Four of these posts hang a winch frame from the narrower frame above it.

- The post stands on a side member 50 mm wide, flush with its outer side. The underside of the arm above is 400 mm up; a 3 mm cap lies between.
- The arm runs inward to its support, 197 mm from the post's centre.
- A brace 45 mm wide joins the post to the next one, 248 mm up.
- Worst pull on one post: 2.8 kN. Allow for the arm's whole offset moment, 0.55 kN m, in the post.
- When the trolley hits its buffer, each post takes 1.25 kN fore and aft at the lower frame.
- 48 a year; indoors, painted.

The pull itself is nothing; bending in two directions sizes this post. I choose 75 x 45 x 3 hollow section in S235, with the 75 mm along the track. It matches the brace's width and stands within the 50 mm member below.

Ignoring the brace, a buffer hit gives 1.25 kN x 0.4 m = 0.5 kN m, or 38 MPa. The sideways moment gives 57 MPa and the pull 4 MPa. Even if all meet at one corner that is about 100 MPa, well under yield.

The tube is sawn square to 397 mm, leaving 3 mm for the cap. A 5 mm hole vents it, since both ends are welded shut.

The part in build123d (millimetres):

```python
"""Upright."""

import math
from build123d import *

SIDES = (-1, 1)
Y = Vector(0, 1, 0)
UP = (Align.CENTER, Align.CENTER, Align.MIN)
PITCH = {3: 0.5, 4: 0.7, 6: 1.0, 8: 1.25, 10: 1.5, 12: 1.75, 16: 2.0}  # metric coarse threads


def hole(at, along, d, depth, ream=False):
    """A drilled or reamed hole that runs out into the open."""
    return dict(at=tuple(at), along=tuple(along), d=d, depth=depth, ream=ream)


def drill(holes):
    """Cuts these holes into the part that is being built."""
    for h in holes:
        with Locations(Plane(h["at"], z_dir=h["along"])):
            Cylinder(h["d"] / 2, h["depth"], align=UP, mode=Mode.SUBTRACT)
        if h.get("blind"):
            core, deep = (h["tap"] - PITCH[h["tap"]]) / 2, h["depth"] + 3 * PITCH[h["tap"]]
            with Locations(Plane(h["at"], z_dir=h["along"])):
                Cylinder(core, deep, align=UP, mode=Mode.SUBTRACT)
            with Locations(Plane(h["at"], z_dir=h["along"]).offset(deep)):
                Cone(core, 0, core * math.tan(math.radians(31)), align=UP, mode=Mode.SUBTRACT)


FRAME_W, FRAME_L = 1080, 1620
TUBE, POST_TUBE, FLAG_TUBE = (50, 100, 3, 6), (45, 75, 3, 6), (50, 50, 3, 6)  # width, depth, wall, corner radius
TUBE_W, TUBE_H = TUBE[:2]
CAP_T, VENT_D, VENT_AT = 3, 5, 100  # closed tubes are vented for welding
SIDE_X = (FRAME_W - TUBE_W) / 2
SPINE_X = 150
UPRIGHT_YS = (450, 860)
UPRIGHT_TOP = 500
SLEEVE_D = 16
DRUM_Y = 195
INNER_X = 135
FOOT_BOLTS = (25, 62)
FOOT_Y = 170
BUFFER_STROKE = 200
BRAKING = 1300
FLAG_L = BRAKING + BUFFER_STROKE + 50  # the switch stays on its flag to the end of the buffer's stroke
HEAD = (640, 180, 100)
TRACTOR_Z = 470
TRACTOR_L = 2000
CRADLE_POST_TOP = 835
FOOT_XS = [s * x for s in SIDES for b in FOOT_BOLTS for x in (FRAME_W / 2 - b, INNER_X + b)]
END_L, CROSS_L = FRAME_W - 2 * CAP_T, FRAME_W - 2 * TUBE_W
SPINE_Y = DRUM_Y + FOOT_Y + TUBE_W / 2
CUTS = {
    "front tube": (TUBE, END_L, [END_L / 2 + x for x in FOOT_XS]),
    "rear tube": (TUBE, END_L, []),
    "side tube": (TUBE, FRAME_L - 2 * TUBE_W, [DRUM_Y + FOOT_Y - TUBE_W]),
    "cross tube": (TUBE, CROSS_L, [CROSS_L / 2 + x for x in FOOT_XS if abs(x) < CROSS_L / 2]),
    "spine": (TUBE, FRAME_L - TUBE_W - SPINE_Y, []),
    "short tie": (TUBE, SIDE_X - SPINE_X - TUBE_W, []),
    "upright": (POST_TUBE, UPRIGHT_TOP - TUBE_H - CAP_T, []),
    "brace": (POST_TUBE, UPRIGHT_YS[1] - UPRIGHT_YS[0] - POST_TUBE[1], []),
    "side rail": (TUBE, TRACTOR_L, []),
    "rail tie": (POST_TUBE, HEAD[0] - 2 * TUBE_W, []),
    "cradle post": (POST_TUBE, CRADLE_POST_TOP - CAP_T - TRACTOR_Z - POST_TUBE[0], []),
    "flag": (FLAG_TUBE, FLAG_L, []),
}


def tube_holes(name):
    (w, h, wall, r), length, sleeves = CUTS[name]
    return [hole((0, h / 2, z), -Y, SLEEVE_D + 0.25, wall) for z in sleeves] + [hole((0, h / 2, VENT_AT), -Y, VENT_D, wall)] * (name != "flag")


name = "upright"

(w, h, wall, r), length, _ = CUTS[name]
with BuildPart() as tube:
    with BuildSketch():
        RectangleRounded(w, h, r)
        RectangleRounded(w - 2 * wall, h - 2 * wall, r - wall, mode=Mode.SUBTRACT)
    extrude(amount=length)
    drill(tube_holes(name))

result = tube.part
```
